This wall closes the right side of a robot mower's tower and carries a wheel gearmotor. x is ahead of the wheel axle, z above the deck, in mm.

- Gearmotor inside, bearing housing outside: axle at z 29, housing spigot 32 across, three M6 screws on a 51 circle, one straight up, in sleeves 10 across and 9 long.
- Deck: round-ended mortise 56.5 x 9.5, 5.5 deep, centred at x 80; screws rise at x -46, 38, 122.
- Rear wall, x -64 to -55: joined at z 110, 178. Front wall, x 137 to 146: z 30, 95, 160.
- Shelf, mid-plane z 186.5: x 4, 85.
- Inside: relay, M4, at 87/145; terminal bar at 6/145, 54/145.
- Outside: gusset, M4, at 124/174.
- Board pins in the top, z 198: x 32, 141.

Drive torque peaks at 6 N m. Damp grass. Ten a year.

The wall needs a firm seat for the gearmotor and many screw points. Plywood 9 mm thick matches the sleeves and takes wood screws in face and edge. It is routed from the outer face and painted; the edge holes and the terminal bar's pilots in the inner face follow in a jig.

The panel is 210 x 198 mm, flush with the outer faces of front and rear walls. Their screws go in from outside and are countersunk. A stub tenon 40 long and 5 deep locates it in the mortise. Its root corners have 3.5 mm radii, from the cutter.

The housing seat is 32.4 mm and the sleeve holes 10.2, which leaves 4.2 mm of wood between them. At 6 N m each sleeve pushes with 6 / (3 x 0.0255) = 78 N. Over 10 x 9 mm that is 0.9 MPa, so the thin bridges are lightly loaded.

The model, in FreeCAD:

```python
"""Right wall, drawn flat: x ahead of the wheel axle, y above the deck, z outward from the inner face.

The places that its holes are worked out from have z up from the lawn, 60 below the deck's top."""

import FreeCAD as App
import Part
from FreeCAD import Vector
from math import cos, radians, sin

PLY = 9
DECK_TOP = 60
DECK_UNDER = DECK_TOP - PLY
ROUTED_R = 3.5  # inside corners
TENON_L = 40
TENON_H = 5
SIDE_TENON_X = 80
TOWER_REAR, TOWER_FRONT, TOWER_HALF, TOWER_H = -64, 146, 125, 198
TOWER_TOP = DECK_TOP + TOWER_H
INNER_HALF = TOWER_HALF - PLY
SIDE_MID = TOWER_HALF - PLY / 2
REAR_MID, FRONT_MID = TOWER_REAR + PLY / 2, TOWER_FRONT - PLY / 2
SHELF_TOP = 251
AXLE_Z = 89
MOTOR_BOLT_R, MOTOR_BOLT_ANGLES = 25.5, (90, 210, 330)
SLEEVE_D = 10  # sleeves through the wall take the bolts' preload off the plywood
HOLDER_D = 32
HOLDER_FLANGE = 3
BOARD_SIZE, BOARD_AT, BOARD_SPACER = (160, 100, 1.6), (65, -73), 10
BOARD_UNDER = SHELF_TOP + BOARD_SPACER
BOARD_TOP = BOARD_UNDER + BOARD_SIZE[2]
BOARD_PINS = [(-33, -47), (76, -47)]
MAIN_RELAY_AT = (87, 205)
BAR_AT = (30, 205)
BAR_PITCH = 48
GUSSET_BOLT = (124, 234)
UP = Vector(0, 0, 1)
DOWN = Vector(0, 0, -1)
FORE = Vector(1, 0, 0)
LEFT = Vector(0, 1, 0)
RIGHT = Vector(0, -1, 0)


def at(point, z=UP):
    """A place with its z axis along z. A screw's place is the seat of its head, and z points out of the work."""
    return App.Placement(Vector(*point), App.Rotation(FORE, z.cross(FORE), z, "ZXY"))


def polar(radius, angle, centre=(0, 0)):
    return (centre[0] + radius * cos(radians(angle)), centre[1] + radius * sin(radians(angle)))


SIDE_WALL = at((0, -INNER_HALF, DECK_TOP), RIGHT)
MOTOR = at((0, -INNER_HALF, AXLE_Z), RIGHT)
MOTOR_BOLT_XY = [polar(MOTOR_BOLT_R, angle) for angle in MOTOR_BOLT_ANGLES]
ON_BOARD = at((*BOARD_AT, BOARD_TOP))
MINUS_BAR = at((BAR_AT[0], -INNER_HALF, BAR_AT[1]), LEFT)
LUG_T = 2  # lugs of the electric parts
FLOOR_SCREWS = [at((x, -SIDE_MID, DECK_UNDER), DOWN) for x in (-46, 38, 122)]
REAR_SCREWS = [at((REAR_MID, -TOWER_HALF, z), RIGHT) for z in (170, 238)]
FRONT_SCREWS = [at((FRONT_MID, -TOWER_HALF, z), RIGHT) for z in (90, 155, 220)]
SHELF_SIDE_SCREWS = [at((x, -TOWER_HALF, SHELF_TOP - PLY / 2), RIGHT) for x in (4, 85)]
PIN_PROUD = 21
BOARD_NAILS = [ON_BOARD * at((x, y, PIN_PROUD)) for x, y in BOARD_PINS]
BAR_SCREWS = [MINUS_BAR * at((side * BAR_PITCH / 2, 0, LUG_T)) for side in (-1, 1)]
MOTOR_BOLTS = [MOTOR * at((x, y, PLY + HOLDER_FLANGE)) for x, y in MOTOR_BOLT_XY]
GUSSET_BOLTS = [at((GUSSET_BOLT[0], -(TOWER_HALF + PLY), GUSSET_BOLT[1]), RIGHT)]
RELAY_BOLT = at((MAIN_RELAY_AT[0], -TOWER_HALF, MAIN_RELAY_AT[1]), RIGHT)
PILOT_D, WOOD_CLEAR, WOOD_SINK = 2.1, 3.4, 6
CLEAR = {4: 4.5}
SINK = {4: 8.96}  # ISO 10642


def bores(panel, places, d, depth=PLY, sink=0, below=0):
    """Holes in a panel for fasteners whose heads stand so far above its face."""
    holes = []
    for place in places:
        mouth = (panel.inverse() * place * at((0, 0, -below))).toMatrix()
        holes.append(Part.makeCylinder(d / 2, depth, Vector(0, 0, -depth)).transformed(mouth))
        if sink:
            sink_depth = (sink - d) / 2
            holes.append(Part.makeCone(d / 2, sink / 2, sink_depth, Vector(0, 0, -sink_depth)).transformed(mouth))
    return holes


def sunk(panel, places):
    return bores(panel, places, WOOD_CLEAR, sink=WOOD_SINK)


def edge_pilots(panel, places, below=PLY):
    return bores(panel, places, PILOT_D, 18, below=below)


def face_pilots(panel, places, below):
    return bores(panel, places, PILOT_D, 7, below=below)


def nail_pilots(panel, places):
    return bores(panel, places, 1.4, 11, below=PIN_PROUD + BOARD_TOP - TOWER_TOP)


def side_wall_bores():
    wall = SIDE_WALL
    own = (sunk(wall, SHELF_SIDE_SCREWS) + bores(wall, [RELAY_BOLT], CLEAR[4], sink=SINK[4])
           + face_pilots(wall, BAR_SCREWS, LUG_T) + nail_pilots(wall, BOARD_NAILS))
    return (own + sunk(wall, REAR_SCREWS + FRONT_SCREWS) + edge_pilots(wall, FLOOR_SCREWS)
            + bores(wall, MOTOR_BOLTS, SLEEVE_D + 0.2, below=HOLDER_FLANGE) + bores(wall, GUSSET_BOLTS, CLEAR[4], below=PLY))


def wall_outline(x0, x1, tenon_x, tenon_l=TENON_L):
    """A panel that stands on y = 0, with a stub tenon below it."""
    t0, t1 = tenon_x - tenon_l / 2, tenon_x + tenon_l / 2
    r = ROUTED_R
    m = r * (1 - cos(radians(45)))
    panel = Part.makePolygon([
        Vector(t1 + r, 0, 0), Vector(x1, 0, 0), Vector(x1, TOWER_H, 0),
        Vector(x0, TOWER_H, 0), Vector(x0, 0, 0), Vector(t0 - r, 0, 0),
    ])
    rear_corner = Part.Arc(Vector(t0 - r, 0, 0), Vector(t0 - m, -m, 0), Vector(t0, -r, 0)).toShape()
    tenon = Part.makePolygon([
        Vector(t0, -r, 0), Vector(t0, -TENON_H, 0), Vector(t1, -TENON_H, 0), Vector(t1, -r, 0),
    ])
    front_corner = Part.Arc(Vector(t1, -r, 0), Vector(t1 + m, -m, 0), Vector(t1 + r, 0, 0)).toShape()
    return Part.Face(Part.Wire(panel.Edges + [rear_corner] + tenon.Edges + [front_corner]))


wall = wall_outline(TOWER_REAR, TOWER_FRONT, SIDE_TENON_X).extrude(UP * PLY)
# seat of the bearing holder
wall = wall.cut(Part.makeCylinder(HOLDER_D / 2 + 0.2, PLY, Vector(0, AXLE_Z - DECK_TOP, 0)))
for hole in side_wall_bores():
    wall = wall.cut(hole)

result = wall
Part.show(result)
```
